- Floor panel of a low two-bay cabinet. It ties the two sides together and carries the upright between the bays.
- Datum: left side's inner face (x), cabinet's front edge (y).
- Sides: inner faces at x = 0 and 1,168, 400 deep. From each stand bolts at y = 69 and 311, for 15 x 13 mm cams centred 34 mm from the side, and 8 mm dowels at y = 101 and 279, 19 mm long. All lie 9 mm below the bay floor.
- Upright: stands on top, centred on x = 779, with cams and dowel bores at the same y positions.
- Back: 3 mm thick, front face at y = 380, to be held 6 mm deep.
- Six floor pads, 50 mm across, one screw each: x = 20, 779 and 1,148; y = 30 and 370.
- Load: 300 N in the wide bay, 150 N in the narrow one; sag 5 mm at most when new.
- Front edge and upper face are seen and wiped.
- 3,000 a year.

The pads support this panel at its ends and under the upright, so the longest span is 759 mm. In 18 mm MDF (E = 2,700 N/mm²), 300 N there gives at most 5 × 300 × 759³ / (384 × 2,700 × 400 × 18³/12) = 3.3 mm, plus 0.4 from its own weight.

The board comes faced with white melamine. A router works it from both faces, then the ends are bored.

- The four cam bores, 15.2 x 13.5 deep, are cut from below, where nobody sees them. They leave 4.5 mm under the bay floor.
- The upright's bolt and dowel holes are 12 deep from above and leave 6 mm.
- The groove for the back is 3.5 wide and 7 deep. It runs out at both ends, because the sides cover them.
- The front is cut 1 mm short for an edge band.

The model, in CadQuery:

```python
"""Bottom."""

import cadquery as cq

WIDE_BAY = 770
NARROW_BAY = 380
BAY_D = 380
BOARD = 18
BAND_T = 1
DEPTH = 400
GROOVE_W = 3.5
GROOVE_D = 7
SPAN = WIDE_BAY + BOARD + NARROW_BAY
DIVIDER_X = WIDE_BAY + BOARD / 2
GROOVE_Y = BAY_D + GROOVE_W / 2
SYSTEM, ROW = 32, 37  # pitch of the holes, and the row from the edge
CAM_D, CAM_H, CAM_REACH = 15, 13, 34
CAM_Y = (ROW + SYSTEM, BAY_D - ROW - SYSTEM)
DOWEL_D, DOWEL_L, DOWEL_IN = 8, 30, 11
DOWEL_Y = (CAM_Y[0] + SYSTEM, CAM_Y[1] - SYSTEM)
BOLT_IN = 11
GLIDE_INSET = 20
GLIDE_Y = (30, DEPTH - 30)
GLIDES = [(x, y) for x in (GLIDE_INSET, DIVIDER_X, SPAN - GLIDE_INSET) for y in GLIDE_Y]
FIT = 0.2  # play of the bought cams in their bores
CAM_BORE = (CAM_D + FIT, CAM_H + 0.5)
BOLT_HOLE, BOLT_EDGE = (5, BOLT_IN + 1), (8, CAM_REACH - 4)
DOWEL_HOLE, DOWEL_EDGE = (DOWEL_D, DOWEL_IN + 1), (DOWEL_D, DOWEL_L - DOWEL_IN)
GLIDE_PILOT = (2.5, 12)


def joint_holes(*xs):
    """Holes in a face that take the bolts and dowels of the panels that butt on it."""
    return {BOLT_HOLE: [(x, y) for x in xs for y in CAM_Y], DOWEL_HOLE: [(x, y) for x in xs for y in DOWEL_Y]}


def cam_bores(*xs):
    return {CAM_BORE: [(x, y) for x in xs for y in CAM_Y]}


def edge_holes(x, way):
    """Holes in an end for two bolts and two dowels: size, mouth and direction."""
    return [(size, (x, y, -BOARD / 2), (way, 0, 0)) for size, ys in ((BOLT_EDGE, CAM_Y), (DOWEL_EDGE, DOWEL_Y)) for y in ys]


BOTTOM_HOLES = joint_holes(DIVIDER_X)
BOTTOM_UNDER = cam_bores(CAM_REACH, SPAN - CAM_REACH) | {GLIDE_PILOT: GLIDES}
BOTTOM_EDGES = edge_holes(0, 1) + edge_holes(SPAN, -1)


def bore_face(part, holes, z=0):
    for (d, depth), spots in holes.items():
        part = part.cut(
            cq.Workplane("XY", origin=(0, 0, z)).pushPoints(spots).circle(d / 2).extrude(depth, both=True)
        )
    return part


def bore_edges(part, holes):
    for (d, depth), at, way in holes:
        plane = cq.Plane(origin=at, xDir=(0, 1, 0), normal=way)
        part = part.cut(cq.Workplane(plane).circle(d / 2).extrude(depth))
    return part


def groove(part, x, length):
    return part.cut(cq.Workplane("XY", origin=(x, GROOVE_Y, 0)).box(length, GROOVE_W, 2 * GROOVE_D))


bottom = cq.Workplane("XY", origin=(0, BAND_T, -BOARD)).box(SPAN, DEPTH - BAND_T, BOARD, centered=False)
bottom = groove(bottom, SPAN / 2, SPAN)
bottom = bore_face(bottom, BOTTOM_HOLES)
bottom = bore_face(bottom, BOTTOM_UNDER, -BOARD)
bottom = bore_edges(bottom, BOTTOM_EDGES)

result = bottom
```
